Where the robot's main conduit comes up through the turntable cover, chips and dropped tools could fall in. Design a guard for that opening. It turns with the cover and carries nothing but the odd knock.

Take the turning axis and the cover's top as datum, x forward, y to the left. The opening is a slot 56 wide, between centres at (-72, -150) and (-5, -165), in 3 mm aluminium sheet. The conduit, 38 across, leaves it forward and upward at about 28°, to a clamp at x = 62, y = -165, 64 above the cover. The column's wall stands at y = -120. The cover is flat out to radius 244, and its underside can be reached while the guard is fitted. The guard must come off for cable work. Make 1,500 a year.

The conduit leaves at a slope, so the guard needs a side and a sloping roof, and must stay open in front. One piece of 1.5 mm DC01 does this with two square bends, then gets paint.

The upright side stands at y = -198, 5 mm outside the slot. Its upper edge climbs at 28°, the conduit's own slope. The roof is bent inward from that edge and ends 3.5 mm short of the column, so it does not rub on paint. It covers the slot but for 1.5 mm along the column. The side's rear edge stands at x = -106, so that the roof ends 7 mm behind the slot. With this edge at x = -92, the roof would leave 6.5 mm of the slot's rear end open under its low edge, and chips that slide down the roof could drop in. The edge can hardly go further back: the foot's rear corner is at radius 243, and the cover is flat to 244.

The lower edge is bent outward into an 18 mm foot, where a driver reaches it. Two 5.5 mm holes, 115 apart, take M5 screws with lock nuts below. Threads in the 3 mm cover would have fewer than four turns.

CAD program (FreeCAD, mm):

```python
"""Cable hood, drawn in its place: x and y from the turning axis, the cover's top at z = 388."""

import math
import FreeCAD as App
import Part
from FreeCAD import Vector

CLEARANCE = {5: 5.5}

COLUMN_FOOT = 388
HOOD_SHEET, HOOD_BEND, HOOD_SIDE, HOOD_ROOF, HOOD_FOOT = 1.5, 1.5, -198, 73, 18
HOOD_HEEL = COLUMN_FOOT + HOOD_SHEET + HOOD_BEND
HOOD_CHEEK = [(-106, HOOD_HEEL), (66, HOOD_HEEL), (66, 404), (26, 474), (-106, 404)]  # the roof's low edge lies behind the cover's slot
HOOD_HOLES = [(-70, HOOD_SIDE - 14), (45, HOOD_SIDE - 14)]


def bent_leg(start, end, length, outward):
    """A leg bent square off an edge of the hood's cheek, outward or toward the column."""
    a, b = Vector(start[0], HOOD_SIDE, start[1]), Vector(end[0], HOOD_SIDE, end[1])
    normal = Vector(0, -1, 0)
    away = (b - a).cross(normal).normalize()
    up = normal if outward else Vector(0, 1, 0)
    centre = a + up * (HOOD_BEND + HOOD_SHEET * outward)
    inner, outer = HOOD_BEND, HOOD_BEND + HOOD_SHEET
    half = math.sqrt(0.5)

    def at(u, v):
        return centre + away * u + up * v

    leg = Part.Wire([
        Part.Arc(at(0, -outer), at(outer * half, -outer * half), at(outer, 0)).toShape(),
        Part.LineSegment(at(outer, 0), at(outer, length)).toShape(),
        Part.LineSegment(at(outer, length), at(inner, length)).toShape(),
        Part.LineSegment(at(inner, length), at(inner, 0)).toShape(),
        Part.Arc(at(inner, 0), at(inner * half, -inner * half), at(0, -inner)).toShape(),
        Part.LineSegment(at(0, -inner), at(0, -outer)).toShape(),
    ])
    return Part.Face(leg).extrude(b - a)


corners = [Vector(x, HOOD_SIDE, z) for x, z in HOOD_CHEEK]
cheek = Part.Face(Part.makePolygon(corners + corners[:1])).extrude(Vector(0, -HOOD_SHEET, 0))
foot = bent_leg(*HOOD_CHEEK[:2], HOOD_FOOT, True)
roof = bent_leg(*HOOD_CHEEK[3:], HOOD_ROOF, False)
hood = cheek.multiFuse([foot, roof]).removeSplitter()

for x, y in HOOD_HOLES:
    hood = hood.cut(Part.makeCylinder(CLEARANCE[5] / 2, HOOD_SHEET + 2, Vector(x, y, COLUMN_FOOT - 1)))

result = hood
Part.show(result)
```
